- Joins a robot's forearm to the reducer that rolls it.
- Datum: the reducer's output face and axis; 0° is at its dowel.
- Reducer side: a pilot Ø130, 6 mm high; twelve M16 threads on Ø270 from 15°; a Ø12 dowel standing 12 mm out, 95 mm from the axis.
- Forearm side: a ring with a centring bore of Ø306, 7 mm deep. Sixteen M12 screws hold it on Ø355, in two rows of eight, 16° apart, from 34° and 214°.
- Cables pass through the middle, in a cover of Ø104 that stands 15 mm out.
- Used grease leaves the reducer by a Ø8 hole 135 mm out at 0°, and must be drained from the rim by an M12 × 1.5 plug.
- A stop block may be added later at 180°, with M12 screws from both sides, 223 mm out.
- A setting gauge finds the joint's zero at 180°. One pin enters a 6 mm gap between two plates on the fixed side; the other needs a radial seat here, Ø6 and 10 mm deep, 33 mm from the output face.
- Load: 8.6 kN m of twist, 9 kN m of tilt.
- 120 a year.

Two screw circles that don't match have to be joined by one stiff disc. It is flame-cut from S355 plate, 55 mm thick, then faced and bored from both sides, which leaves a disc of Ø420 × 45 mm plus a 5 mm spigot that centres the ring.

The M16 heads are sunk 22 mm, clear of the ring, with 28 mm of steel under them. Their friction carries 12 × 102 kN × 0.15 × 0.135 m = 24.8 kN m, against 8.6. The forearm's M12 threads are 27 mm deep.

The Ø130 bore runs right through: it fits the pilot and lets the cables pass. Since the pilot already places the disc, the dowel gets a slot 16 mm long that points at the axis. A second round fit might not go in.

A cross-drilled way leads the grease to a port in the rim. At 180° a lug 56 mm wide reaches 236 mm out, tapped for the stop block. Its end has the seat for the gauge's pin.

The part in CadQuery (millimetres):

```python
"""Adapter. z = 0 lies on the reducer's output face, x points to its dowel, and z to the forearm: against the reducer's own z."""

import math
import cadquery as cq

SIDES = (-1, 1)
CENTRE = [(0, 0)]
FIT, WIDE_FIT = 0.04, 0.2  # come off every pin, and off large spigots that centre no shaft; a seat in which a reducer floats is wider instead
LEAD = 1  # chamfer of seats and spigots


def top(z):
    return cq.Plane((0, 0, z), (1, 0, 0), (0, 0, 1))


def under(z):
    return cq.Plane((0, 0, z), (1, 0, 0), (0, 0, -1))


def polar(radius, angle):
    return radius * math.cos(math.radians(angle)), radius * math.sin(math.radians(angle))


M12_PITCH, M12_DRILL = 1.75, 10.2
M16_CLEARANCE = 17.5  # ISO 273, medium
M16_COUNTERBORE = 26  # DIN 974-1
DRILL_POINT = 118
PORT, PORT_PITCH, PORT_DEPTH = 12, 1.5, 12  # M12 x 1.5, of the gas and grease ports
GREASE_WAY = 8
ZERO_SEAT = 6, 10  # diameter, depth
CLAMP_HOLE, CLAMP_RECESS, CLAMP_SUNK = 6.6, 16, 7  # tooling holes that hold the piece on the machine


def drilled(face, points, *steps):
    """Cutters for blind holes that go in at a face, through steps (diameter, depth), and end in a drill point."""
    profile, depth = [(0, 1), (steps[0][0] / 2, 1)], 0
    for i, (d, end) in enumerate(steps):
        if i:
            profile.append((d / 2, depth))
        depth = -end
        profile.append((d / 2, depth))
    tip = steps[-1][0] / 2 / math.tan(math.radians(DRILL_POINT / 2))
    profile.append((0, depth - tip))
    hole = cq.Workplane("XZ").polyline(profile).close().revolve(360, (0, 0), (0, 1)).val()
    return cq.Workplane(face).pushPoints(points).eachpoint(lambda loc: hole.moved(loc), True)


def tapped(face, points, size, depth, pitch, drill):
    return drilled(face, points, (size, depth), (drill, depth + 3 * pitch))


DOWEL_D = 12
DOWEL_SEAT = 12
DOWEL_SLOT = 16  # the length of a slot that takes one

# The forearm reducer's carrier
OUT_PCD, OUT_COUNT = 270, 12
PILOT_D, DOWEL_AT = 130, 95

ADAPTER_D, ADAPTER, ADAPTER_SPIGOT = 420, 45, 5
STOP_LUG, STOP_SCREW_AT = (236, 56), 223  # reach and width; for a block that narrows the range, which is not fitted
RED_RING_BORE = 300
FOREARM_SCREWS = [polar(177.5, half + 34 + 16 * k) for half in (0, 180) for k in range(8)]
RING_CLAMPS = [polar(172, half + way * 17) for half in (0, 180) for way in SIDES]
ADAPTER_OUTLET = cq.Plane((ADAPTER_D / 2, 0, 20), (0, 0, 1), (1, 0, 0))

height = ADAPTER + ADAPTER_SPIGOT
spigot = (RED_RING_BORE + 6 - WIDE_FIT) / 2

# ring with its pilot bore and ring spigot
adapter = (
    cq.Workplane("XZ")
    .polyline([
        (PILOT_D / 2 + LEAD, 0),
        (ADAPTER_D / 2, 0),
        (ADAPTER_D / 2, ADAPTER),
        (spigot, ADAPTER),
        (spigot, height - LEAD),
        (spigot - LEAD, height),
        (PILOT_D / 2, height),
        (PILOT_D / 2, LEAD),
    ])
    .close()
    .revolve(360, (0, 0), (0, 1))
)

# stop lug
lug = cq.Workplane("XY").box(36, STOP_LUG[1], ADAPTER, centered=(False, True, False)).translate((-STOP_LUG[0], 0, 0))
adapter = adapter.union(lug)

# dowel slot
adapter = (
    adapter.copyWorkplane(cq.Workplane("XY", origin=(DOWEL_AT, 0, 0)))
    .slot2D(DOWEL_SLOT, DOWEL_D + FIT)
    .extrude(DOWEL_SEAT + 2, combine="cut")
)

# tooling holes and their recesses
adapter = adapter.copyWorkplane(cq.Workplane(top(height))).pushPoints(RING_CLAMPS).hole(CLAMP_HOLE)
for face in (under(0), top(ADAPTER)):
    adapter = adapter.cut(drilled(face, RING_CLAMPS, (CLAMP_RECESS, CLAMP_SUNK)))

# carrier screw holes
adapter = (
    adapter.copyWorkplane(cq.Workplane(top(height)))
    .polarArray(OUT_PCD / 2, 180 / OUT_COUNT, 360, OUT_COUNT)
    .cboreHole(M16_CLEARANCE, M16_COUNTERBORE, 22)
)

# forearm screw holes
adapter = adapter.cut(tapped(top(ADAPTER), FOREARM_SCREWS, 12, 27, M12_PITCH, M12_DRILL))

# stop screw holes
for way in SIDES:
    face = cq.Plane((-STOP_SCREW_AT, way * STOP_LUG[1] / 2, ADAPTER / 2), (1, 0, 0), (0, way, 0))
    adapter = adapter.cut(tapped(face, CENTRE, 12, 16, M12_PITCH, M12_DRILL))

# grease outlet, and the way to it from the carrier
adapter = (
    adapter.cut(tapped(ADAPTER_OUTLET, CENTRE, PORT, PORT_DEPTH + 2, PORT_PITCH, PORT - PORT_PITCH))
    .cut(drilled(ADAPTER_OUTLET, CENTRE, (GREASE_WAY, 80)))
    .cut(drilled(under(0), [(OUT_PCD / 2, 0)], (GREASE_WAY, ADAPTER_OUTLET.origin.z + 4)))
)

# zero seat
front = cq.Plane((-STOP_LUG[0], 0, ADAPTER - 12), (0, 1, 0), (-1, 0, 0))
adapter = adapter.cut(drilled(front, CENTRE, ZERO_SEAT))

result = adapter
```
